Drive shaft from the last gear to a track pulley in pool water. Distances run inward from the pulley end, in mm.
- Pulley: 8 bore, flats 5 apart and 8.5 long, M3 end screw. Load 40 N across it at 4.25.
- Front bush: bore 8.00, 11.5 to 19.5.
- Lip seal for 8 mm: 19.8 to 23.8.
- Fixed thrust face at 26.9, with a 0.5 washer (8.06 bore, 14 outside) behind it.
- Gear wheel, sintered steel: 28.9 to 35.5. Bore 11.6 with two flats 8.5 apart and 0.5 corner radii. The inner face has a 45-degree countersink, 0.4 deep, that ends in a 0.15 land round the bore.
- Second washer, then the rear bush: bore 8.00, 36.1 to 44.1.
- End play: 0.2 in all.
- Torque: 1.7 N m running, 5.5 at a jam, both ways, 49 rpm.
- 50,000 a year.

Chlorinated water and a seal lip call for 316, ground and polished. Strength is set at the pulley flats. There 5.5 N m gives about 124 MPa of shear, equivalent to 215 MPa, so the bar is cold drawn to 500 MPa proof. The M3 hole stops at 7.2 mm, short of the flats' root at 8.5, and the root corners have a 0.5 mm radius. A pulley with sharp-edged flats 8.5 mm long would ride on these radii and stop up to 0.5 mm short of the shoulders, so the pulley's designer is asked for a 0.5 mm chamfer at the inner end of its flats. This clears the radii and leaves about 1 mm of each shoulder's height to stop the pulley.

Both journals are 7.96 mm, for 0.04 mm of play in the bushes.

The wheel slides onto an 11.5 mm seat with flats 8.4 mm apart. They bear about 90 MPa at a jam, with no press stress in the sintered hub. A 13 mm collar, 1.4 mm thick, stops the wheel on one side and meets the thrust washer on the other. On the inner side a ring punch spreads the seat's end into the wheel's countersink, which locks the wheel and takes up its play.

CAD program (CadQuery, mm):

```python
"""Output shaft. z runs outward along the shaft, and the pulley end lies at z = 26.5. A ring punch spreads the seat's end into the wheel's countersink, corners included, which takes up the play"""

import math
import cadquery as cq

LEAD_IN = 0.4
PLAY = 0.04  # a shaft under its bush
M3 = 3
M3_PITCH = 0.5
WHEEL_REAR, WHEEL_HUB_L, WHEEL_HUB_D = -9, 6.6, 19
WHEEL_SEAT_D, WHEEL_SEAT_AF, WHEEL_PLAY, WHEEL_STAKE, WHEEL_LAND = 11.5, 8.4, 0.1, 0.4, 0.15  # two flats carry the torque; the wheel slides on and is staked against the collar
SHAFT_COLLAR_D, SHAFT_COLLAR_T = 13, 1.4
SHAFT_D, SHAFT_TIP = 8, 26.5
SHAFT_REAR = -17.2
FLATS_AF, FLATS_L, FLATS_ROOT_R = 5, 8.5, 0.5  # the pulley's flats need a 0.5 chamfer to clear the root
END_THREAD_L, END_HOLE_L = 6, 7.2  # the hole ends short of the flats' root


def half_section(*points):
    """A closed outline of (radius, z) points, to revolve about z."""
    return cq.Workplane("XZ").polyline(points).close()


def bore(d, mouth, end, lead=LEAD_IN, far_lead=0):
    """The room of a machined hole, with a lead-in at its mouth and, if it goes through, at its far end."""
    way = math.copysign(1, end - mouth)
    far = [(d / 2, end - way * far_lead), (d / 2 + far_lead, end)] if far_lead else [(d / 2, end)]
    return half_section((0, mouth), (d / 2 + lead, mouth), (d / 2, mouth + way * lead), *far, (0, end)).revolve(360, (0, 0), (0, 1))


def output_shaft_blank():
    """The shaft before the wheel is staked on."""
    r, seat, collar, collar_from = (SHAFT_D - PLAY) / 2, WHEEL_SEAT_D / 2, SHAFT_COLLAR_D / 2, WHEEL_REAR + WHEEL_HUB_L
    shaft = half_section(
        (0, SHAFT_REAR), (r - LEAD_IN, SHAFT_REAR), (r, SHAFT_REAR + LEAD_IN), (r, WHEEL_REAR), (seat, WHEEL_REAR), (seat, collar_from),
        (collar, collar_from), (collar, collar_from + SHAFT_COLLAR_T), (r, collar_from + SHAFT_COLLAR_T),  # seat and collar
        (r, SHAFT_TIP - LEAD_IN), (r - LEAD_IN, SHAFT_TIP), (0, SHAFT_TIP),
    ).revolve(360, (0, 0), (0, 1))
    seat_flats = (  # they drive the wheel
        cq.Workplane("XY")
        .pushPoints([(side * (WHEEL_SEAT_AF + SHAFT_D) / 2, 0, WHEEL_REAR) for side in (-1, 1)])
        .box(SHAFT_D, 2 * WHEEL_SEAT_D, WHEEL_HUB_L, centered=(True, True, False))
    )
    pulley_flats = (
        cq.Workplane("XY")
        .pushPoints([(side * (FLATS_AF + SHAFT_D) / 2, 0, SHAFT_TIP) for side in (-1, 1)])
        .box(SHAFT_D, 2 * SHAFT_D, 2 * FLATS_L)
        .edges("|Y")
        .fillet(FLATS_ROOT_R)
    )
    end_hole = cq.Workplane("XY", origin=(0, 0, SHAFT_TIP)).circle((M3 - M3_PITCH) / 2).extrude(-END_HOLE_L)
    return (
        shaft.cut(seat_flats)
        .cut(pulley_flats)
        .cut(bore(M3, SHAFT_TIP, SHAFT_TIP - END_THREAD_L, lead=0.15))  # M3, for the pulley's screw
        .cut(end_hole)
    )


punch, land, deep = WHEEL_SEAT_D / 2 - 0.6, (WHEEL_SEAT_D + WHEEL_PLAY) / 2 + WHEEL_LAND, WHEEL_REAR + WHEEL_STAKE
groove = half_section((punch - WHEEL_STAKE, WHEEL_REAR), (punch + WHEEL_STAKE, WHEEL_REAR), (punch, deep)).revolve(360, (0, 0), (0, 1))
shaft = (
    half_section((punch, WHEEL_REAR), (land + WHEEL_STAKE, WHEEL_REAR), (land, deep), (punch, deep))
    .revolve(360, (0, 0), (0, 1))
    .intersect(cq.Workplane("XY").box(WHEEL_SEAT_AF + WHEEL_PLAY + WHEEL_LAND, 2 * WHEEL_HUB_D, -2 * SHAFT_REAR))
    .union(output_shaft_blank())
    .cut(groove)
)

result = shaft
```
